A mower clutch has a magnet that stands still, and this part is its outer pole and its bracket. Heights run from the clutch's engine-side end, angles from its plug. A pole ring with a 53.4 mm neck sits on the floor at height 15.7, and the winding round it reaches radius 55.8. A 121 mm rotor rim turns inside from height 24.5 upwards, and should be as close as is safe. The floor carries about 1.2 mWb of flux. A 20 mm wide plug slides in to radius 42 at 0°, up to height 12.4. Four 5 mm rivets hold brake parts on a face at height 38.5: radius 75.3 at 152.3° and 207.7°, radius 86.1 at 172.4° and 187.6°. An 8 mm pin at radius 82, at 139° or 221°, takes 50 N and needs 0.5 mm of play each way. Wet grass; 60,000 a year.

The part must carry flux, hold a true gap and reach out to a pin, all in one piece. At this volume I draw it from 4.76 mm DC01, a soft steel that suits both drawing and flux.

The floor is turned to 4.6 mm. Round the 53.5 mm hole that leaves 2π x 26.75 x 4.6 = 773 mm², or 1.6 T; 3.4 mm would reach 2.1 T and saturate. The wall is bored to 121.6 mm, so the rotor runs with 0.3 mm all round. The flange is faced to 3.4 mm in the same chucking, which keeps the brake's seat square to the bore.

The flange reaches radius 94 only on the pin's side; elsewhere a 2.5 mm lip remains. Two open slots, 9.5 mm wide, give the pin 0.75 mm each way. A 22.6 mm window in the floor lets the plug sink in, and a shallow groove in the wall keys the moulding round the winding. Zinc plating protects it from the wet.

CAD program (FreeCAD, mm):

```python
"""Field shell."""

import FreeCAD as App
import Part
from FreeCAD import Vector
from math import asin, cos, degrees, radians, sin

BACK_Z, FLANGE_Z, FLANGE_T = 11.1, 38.5, 3.4
SHELL_R, SHELL_CORNER, SHELL_FLARE = 63.5, 11, 2.5
SHELL_T, FLOOR_Z, FLOOR_R = 4.76, 15.7, 56.8  # 3/16 in plate: a thinner floor would saturate
SHELL_BORE_R = 60.8
LEDGE_Z = 23
LOCK_R, LOCK_Z, LOCK_W = 59.3, 20, 1.6  # groove that keys the coil's cover
LIP_R, FLANGE_R, LIP_ANGLE, FINGER_ANGLE = SHELL_R + SHELL_FLARE, 94, 57, 47
PIN_SLOT_W, PIN_SLOT_R, PIN_SLOT_ANGLE = 9.5, 72.5, 41  # for an 8 mm anti-rotation pin
POLE_NECK = 53.5
WINDOW_X, WINDOW_R, WINDOW_W = 37, 59.1, 22.6  # in the shell's floor; the socket is sunk in it
RIVET_HOLE = 5.2
SHOE_ANGLE = 17
SHOE_RIVETS = [(74, 14), (85, -14)]

ORIGIN, X_AXIS, Z_AXIS = Vector(0, 0, 0), Vector(1, 0, 0), Vector(0, 0, 1)
CUT_H = FLANGE_Z + 1


def polar(r, angle):
    return Vector(r * cos(radians(angle)), r * sin(radians(angle)), 0)


BRAKE_PLACES = [App.Rotation(Z_AXIS, 180 + SHOE_ANGLE),
                App.Rotation(Z_AXIS, 180 - SHOE_ANGLE) * App.Rotation(X_AXIS, 180)]  # two sets of brake parts; the second lies turned over, so its rivets mirror the first's
BRAKE_RIVETS = [place.multVec(Vector(x, y, 0)) for place in BRAKE_PLACES for x, y in SHOE_RIVETS]


def arc(r, start, end, centre=ORIGIN):
    """Three points of an arc in the XY plane."""
    return [centre + polar(r, angle) for angle in (start, (start + end) / 2, end)]


def outline(*pieces):
    """The face within single points and three-point arcs, joined by straight lines."""
    edges = []
    for last, piece in zip(pieces[-1:] + pieces[:-1], pieces):
        edges.append(Part.makeLine(last[-1], piece[0]))
        if len(piece) == 3:
            edges.append(Part.Arc(*piece).toShape())
    return Part.Face(Part.Wire(edges))


def upright_edges(solid):
    return [e for e in solid.Edges if e.BoundBox.ZLength > 1]


def section():
    """The cut through a bent sheet, in the XZ plane."""
    inner_x, outer_x = POLE_NECK / 2 - 1, FLANGE_R + 3
    flange_z = FLANGE_Z - FLANGE_T
    corner = Vector(SHELL_R - SHELL_CORNER, BACK_Z + SHELL_CORNER, 0)
    flare = Vector(SHELL_R + SHELL_FLARE, flange_z - SHELL_FLARE, 0)
    cut = outline(
        [Vector(inner_x, BACK_Z, 0)],
        arc(SHELL_CORNER, -90, 0, corner),
        arc(SHELL_FLARE, 180, 90, flare),
        [Vector(outer_x, flange_z, 0)],
        [Vector(outer_x, flange_z + SHELL_T, 0)],
        arc(SHELL_FLARE + SHELL_T, 90, 180, flare),
        arc(SHELL_CORNER - SHELL_T, 0, -90, corner),
        [Vector(inner_x, BACK_Z + SHELL_T, 0)])
    return cut.rotated(ORIGIN, X_AXIS, 90)


def shell_plan():
    """The trimmed rim: a narrow lip all round, and the brake flange with its two pin slots."""
    plan = outline(arc(LIP_R, LIP_ANGLE - 180, 180 - LIP_ANGLE),
                   arc(FLANGE_R, 180 - FINGER_ANGLE, 180 + FINGER_ANGLE)).extrude(Vector(0, 0, FLANGE_Z))
    middle_x = (polar(LIP_R, 180 - LIP_ANGLE).x + polar(FLANGE_R, 180 - FINGER_ANGLE).x) / 2
    plan = plan.makeFillet(7, [e for e in upright_edges(plan) if e.CenterOfMass.x > middle_x])
    plan = plan.makeFillet(4, [e for e in upright_edges(plan) if e.CenterOfMass.x < middle_x])
    slot = outline(arc(PIN_SLOT_W / 2, 90, 270, Vector(PIN_SLOT_R, 0, 0)),
                   [Vector(FLANGE_R + 5, -PIN_SLOT_W / 2, 0)],
                   [Vector(FLANGE_R + 5, PIN_SLOT_W / 2, 0)]).extrude(Vector(0, 0, CUT_H))
    for angle in (180 - PIN_SLOT_ANGLE, 180 + PIN_SLOT_ANGLE):
        plan = plan.cut(slot.rotated(ORIGIN, Z_AXIS, angle))
    return plan


def shell_window():
    angle = degrees(asin(WINDOW_W / 2 / WINDOW_R))
    window = outline([Vector(WINDOW_X, WINDOW_W / 2, 0)],
                     [Vector(WINDOW_X, -WINDOW_W / 2, 0)],
                     arc(WINDOW_R, -angle, angle)).extrude(Vector(0, 0, CUT_H))
    return window.makeFillet(2, upright_edges(window))


shell = section().revolve(ORIGIN, Z_AXIS, 360)
shell = shell.common(shell_plan())

# turned floor, wall and groove
for r, z in ((FLOOR_R, FLOOR_Z), (SHELL_BORE_R, LEDGE_Z)):
    bore = Part.makeCylinder(r, FLANGE_Z, Vector(0, 0, z))
    bore = bore.makeFillet(0.4, [e for e in bore.Edges if e.BoundBox.ZMax < z + 1])
    shell = shell.cut(bore)
shell = shell.cut(Part.makeCylinder(LOCK_R, LOCK_W, Vector(0, 0, LOCK_Z)))

shell = shell.cut(Part.makeCylinder(POLE_NECK / 2, CUT_H))
for rivet in BRAKE_RIVETS:
    shell = shell.cut(Part.makeCylinder(RIVET_HOLE / 2, CUT_H, rivet))
shell = shell.cut(shell_window())

result = shell.removeSplitter()
Part.show(result)
```
